- Anchors one upright M3 stud of a syringe clamp, midway in the 15 mm gap between two upright plates.
- Both plates have a window 11 mm wide and 8.8 mm high for it. The rear plate is 9.5 mm thick, the front one 8 mm. A syringe flange lies on the rear plate's far face, so nothing may stand out there.
- The stud is a screw put in from below, with a nut on top. It pulls up with about 80 N, often for days.
- The clamp's wedge comes down beside the block, 7.8 mm from the stud's axis at the level of the block's top.
- It goes in before the front plate and must then be captive, without its own screws to the plates.
- 600 a year, two per pump.

The plates can hold this block by shape alone. A flat piece with a tenon at each end goes into both windows and is trapped once the second plate is on.

I cut it from 8 mm acrylic by laser. It is 31 mm long, so each 10.5 mm wide tenon reaches 8 mm into its plate: flush in the front one, and 1.5 mm short of the syringe's flange in the rear one. Between the plates it is 13 mm wide and 14.5 long. The 1.25 mm shoulders keep it from sliding through, and the wedge passes its top edge 1.3 mm to the side.

The centre hole is tapped M3, so the stud stands firm while its nut is tightened. The pull bends the block with 80 x 15 / 4 = 300 N mm. Across the hole that is 300 / 107 = 2.8 MPa, low enough to be left on.

The model, in build123d:

```python
"""Stud block."""

from build123d import *

THIN = 8
CLAMP_BAY = 15
M3 = 3
TENON_W = 10.5
BLOCK_W = 13  # leaves the clamp's wedge 1.3 mm at the block's top edge
TENON_PLAY = 0.5
DOWN = (Align.CENTER, Align.CENTER, Align.MAX)


def holes(points, d, top, depth=None, lead_in=0):
    """Holes down from the face at height top, in the part that is being built."""
    for x, y in points:
        with Locations((x, y, top)):
            Cylinder(d / 2, depth or top, align=DOWN, mode=Mode.SUBTRACT)
            if lead_in:
                Cone(d / 2, d / 2 + lead_in, lead_in, align=DOWN, mode=Mode.SUBTRACT)


def block_outline():
    with BuildSketch(mode=Mode.PRIVATE) as outline:
        Rectangle(BLOCK_W, CLAMP_BAY - TENON_PLAY)
        Rectangle(TENON_W, CLAMP_BAY + 2 * THIN)
    return outline.sketch


with BuildPart() as block:
    extrude(block_outline(), THIN)
    holes([(0, 0)], M3, THIN)

result = block.part
```
